This plate closes the right end of a shear's blade beam and guides it. x runs outward from the end of the beam's main plate (y 3 to 63), y rearward from the cut line, z up from the floor. Three liners, 80x200x10 mm, each with four M6 screws at ±29, ±70, centre on x 50. They face rearward at y 27, z 955 and y 203, z 1563, and forward at y 3, z 1303. A thrust shoe's spigot, 30x20 mm, enters the side at x 90, y 47, z 1515, greased from y 110. This end rises 45 mm and falls 132 in work. Pass the table's edge (y -27, z 730) by 25 mm, and a housing above z 1190 that reaches back to y -18. Cutting puts 82 kN on the lower liner. Make 60 a year.

The plate must hold three liners and a thrust shoe true to each other under 82 kN. It is flame cut from S235, welded to the main plate and then milled, so the weld's distortion does not reach the liner seats. The liners, 80 mm wide about x 50, end at x 90, which sets the 90 mm thickness. Beside the lower seat the mill leaves a land 9 mm wide and 4 mm high for the rear weld. The heel stays at y 0 and passes the table's edge by 27 mm. Above it the front swells to y -45: the leg is then 62 mm deep along most of the lower liner, where y 0 would leave 17. That belly tapers back in time to pass under the housing. The shoe's bore is 25 mm deep for a 20 mm spigot, and two 5 mm drillings bring grease into the room left beneath.

CAD program (FreeCAD, mm):

```python
"""Right end plate."""

import FreeCAD as App
import Part
from FreeCAD import Vector

X = Vector(1, 0, 0)
Y = Vector(0, 1, 0)
SIDES = (-1, 1)  # left, right


def corners(a, b, centre=(0, 0)):
    """The four places at plus and minus a and b from a centre."""
    return [(centre[0] + i * a, centre[1] + j * b) for i in SIDES for j in SIDES]


PEEP = (110, 1515)
RAKE_UP = 42
BEAM_HALF = 1335
BEAM_FRONT = 3
END_LOW, END_TOP, END_WAIST, END_SHOULDER = 897, 1710, (130, 1140), 1300  # outline of the left end plate
END_HEEL, END_BELLY, END_BELLY_ZS, END_TAPER, END_R = (0, 920), -45, (955, 1160), 40, 20  # the heel passes the table's end at over 25
END_T, END_DROP = 90, {-1: 0, 1: RAKE_UP}  # both end plates are level at the largest rake
WELD_LAND = (9, 4)  # width and height of the strip left beside the lower liner's seat, which carries the rear weld to the main plate
GUIDE_X = 1385
LINER_L = 200
LINER_T = 10
LINER_SCREWS = corners(29, 70)
LINER_TAP = 13
EYE_Z = 1515
SHOE_Y = 47
SHOE_SPIGOT = 30
SHOE_SEAT = 25
GREASE_D, NIPPLE_TAP = 5, 8  # grease drillings, and the depth of a nipple's M6 thread
LOW_ROLLER = (67, 910)
LOW_ROLLER_D = 80
ECC = (265, 1515)
THROW = 3
UP_ROLLER_D = 130
PRESS_Z = 1260
LOW_FACE, UP_FACE = LOW_ROLLER[0] - LOW_ROLLER_D / 2, ECC[0] + THROW - UP_ROLLER_D / 2
LINERS = [(LOW_FACE, 997, 1), (UP_FACE, 1605, 1), (BEAM_FRONT, PRESS_Z + 85, -1)]  # face, middle height on the left, the way it looks
PITCH = {3: 0.5, 4: 0.7, 5: 0.8, 6: 1, 8: 1.25, 10: 1.5, 12: 1.75, 16: 2, 20: 2.5}


def slab(xs, ys, zs):
    """A box between two values on each axis."""
    size = [abs(b - a) for a, b in (xs, ys, zs)]
    return Part.makeBox(*size, Vector(min(xs), min(ys), min(zs)))


def span(size, middle=0):
    return middle - size / 2, middle + size / 2


def drill(shape, places, way, diameter, depth):
    for at in places:
        shape = shape.cut(Part.makeCylinder(diameter / 2, depth, Vector(*at), way))
    return shape


def tap(shape, places, way, size, depth, blind=True):
    """Tapped holes, plain at the thread's diameter; the core hole of a blind one runs three pitches on."""
    shape = drill(shape, places, way, size, depth)
    if blind:
        shape = drill(shape, places, way, round(size - PITCH[size] + 0.01, 1), depth + 3 * PITCH[size])
    return shape


def on_front(y, places, centre=(0, 0)):
    return [(centre[0] + x, y, centre[1] + z) for x, z in places]


SHOE_FEED_X = END_T - SHOE_SEAT + 1
side = 1

low, up, front, drop = LOW_FACE - LINER_T, UP_FACE - LINER_T, BEAM_FRONT + LINER_T, END_DROP[side]
under, over = END_BELLY_ZS
inner = [(low, END_WAIST[1]), (front, over + END_TAPER)]  # the two rounded corners
shape = [(END_HEEL[0], END_LOW), (low, END_LOW), inner[0], END_WAIST, (up, END_SHOULDER), (up, END_TOP), (front, END_TOP),
         inner[1], (END_BELLY, over), (END_BELLY, under), END_HEEL]

points = [Vector(0, y, z - drop) for y, z in shape]
plate = Part.Face(Part.makePolygon(points + points[:1])).extrude(X * (side * END_T))
middles = [Vector(side * END_T / 2, y, z - drop) for y, z in inner]
plate = plate.makeFillet(END_R, [e for e in plate.Edges if any((e.CenterOfMass - m).Length < 0.01 for m in middles)])

land = slab((0, side * WELD_LAND[0]), (low, low + WELD_LAND[1]), span(LINER_L, LINERS[0][1] - drop))
plate = plate.fuse(land).removeSplitter()

for face, middle, way in LINERS:
    places = on_front(face - way * LINER_T, LINER_SCREWS, (side * (GUIDE_X - BEAM_HALF), middle - drop))
    plate = tap(plate, places, Y * -way, 6, LINER_TAP)
plate = drill(plate, [(side * END_T, SHOE_Y, EYE_Z)], X * -side, SHOE_SPIGOT, SHOE_SEAT)
# from a nipple at y 110 in the outer side, grease reaches the room under the shoe; an M6 screw plugs the second drilling's mouth in front
plate = tap(plate, [(side * END_T, *PEEP)], X * -side, 6, NIPPLE_TAP, blind=False)
plate = drill(plate, [(side * END_T, *PEEP)], X * -side, GREASE_D, SHOE_SEAT + 3)
plate = tap(plate, [(side * SHOE_FEED_X, front, EYE_Z)], Y, 6, NIPPLE_TAP, blind=False)
plate = drill(plate, [(side * SHOE_FEED_X, front, EYE_Z)], Y, GREASE_D, PEEP[0] + 3 - front)

result = plate
Part.show(result)
```
